Front skin of an instrument's control panel; closes it against liquid and passes finger pressure to the switches.
- Datum: middle of the panel's lower edge, u across, v up.
- Lies on a flat aluminium plate 228 x 130 in a recess of 229 x 131.
- Switch tops stand 0.5 mm above the plate's face and move 0.25 mm at 2.5 N.
- Digits: u 62, 76.5, 91 at v 13, 28, 43, 58.
- Editing: u -92.5, -78 at v 13, 58.
- Two broad keys: u 42 at v 43, 58.
- Arrows: (-34, 28), (-5, 28), (-19.5, 13.5), (-19.5, 42.5).
- Start: (42, 16).
- Display: 134 x 38 visible, centred at v 88. Its clear pane, 140 x 44, lies flush in the plate.
- Gloved fingers, 70% ethanol.
- 1,500 a year.

Liquid must not reach the switches, so all 23 keys are raised in one sheet. PET stands ethanol, and at 0.3 mm it flexes at every press.

A gloved finger has to feel the keys, so each is embossed by 0.7 mm with 45 degree flanks. That also leaves 0.2 mm between the foil and the switch top, so no key is held down at rest. Digits and editing keys are 11.5 mm square, which leaves 3 mm of flat web at the 14.5 mm pitch. Arrows are round, and start is a 17.5 mm disc, found by touch.

The keys are formed warm over a plate, then the 134 x 38 window and the 228 x 130 outline are routed. The window is 3 mm smaller than the pane on every side, and that border is glued to the pane as a seal.

The model, in build123d:

```python
"""Keypad foil."""

from math import radians, tan
from build123d import *

PANEL_W = 228
PANEL_H = 130
FOIL_T = 0.3
EMBOSS = 0.7
LCD_V = 88
LCD_W = 134
LCD_H = 38
KEY, KEY_U, KEY_V, ROW_V, WIDE_KEY, ARROW = 11.5, 14.5, 15, 13, 17.5, (-19.5, 28)
START, DIGITS_U, EDIT_U = (42, 16), 62, -92.5
SQUARE_KEYS = [(DIGITS_U + i * KEY_U, ROW_V + j * KEY_V) for j in range(4) for i in range(3)] + [(EDIT_U + i * KEY_U, ROW_V + j * KEY_V) for j in (0, 3) for i in range(2)]
WIDE_KEYS = [(START[0], ROW_V + j * KEY_V) for j in (2, 3)]
ARROW_KEYS = [(ARROW[0] + i * KEY_U, ARROW[1] + j * KEY_U) for i, j in ((-1, 0), (1, 0), (0, -1), (0, 1))]


def lean(height, angle):
    return abs(height) * tan(radians(angle))


def boss(d, root, end, draft=0.5):
    """A drafted round boss or hole along z, d across at its free end."""
    with BuildPart() as part:
        with BuildSketch(Plane.XZ):
            Polygon((0, root), (d / 2 + lean(end - root, draft), root), (d / 2, end), (0, end), align=None)
        revolve(axis=Axis.Z)
    return part.part


def rib(length, width, root, end, draft=0.5, r=0):
    """A drafted rib or pocket along z, length x width at its free end."""
    with BuildPart() as part:
        for z, more in ((root, lean(end - root, draft)), (end, 0)):
            with BuildSketch(Plane.XY.offset(z)):
                RectangleRounded(length + 2 * more, width + 2 * more, r + more) if r else Rectangle(length + 2 * more, width + 2 * more)
        loft(ruled=True)
    return part.part


def key_domes():
    with BuildPart() as domes:
        for places, width in ((SQUARE_KEYS, KEY), (WIDE_KEYS, WIDE_KEY)):
            with Locations(*places):
                add(rib(width - 2 * EMBOSS, KEY - 2 * EMBOSS, 0, EMBOSS, 45, 1))
        for places, d in ((ARROW_KEYS, KEY), ([START], WIDE_KEY)):
            with Locations(*places):
                add(boss(d - 2 * EMBOSS, 0, EMBOSS, 45))
    return domes.part


with BuildPart() as foil:
    with BuildSketch():
        with Locations((0, PANEL_H / 2)):
            RectangleRounded(PANEL_W, PANEL_H, 1)
        with Locations((0, LCD_V)):
            RectangleRounded(LCD_W, LCD_H, 1, mode=Mode.SUBTRACT)
    extrude(amount=FOIL_T)
    add(Pos(0, 0, FOIL_T) * key_domes())
    add(key_domes(), mode=Mode.SUBTRACT)

result = foil.part
```
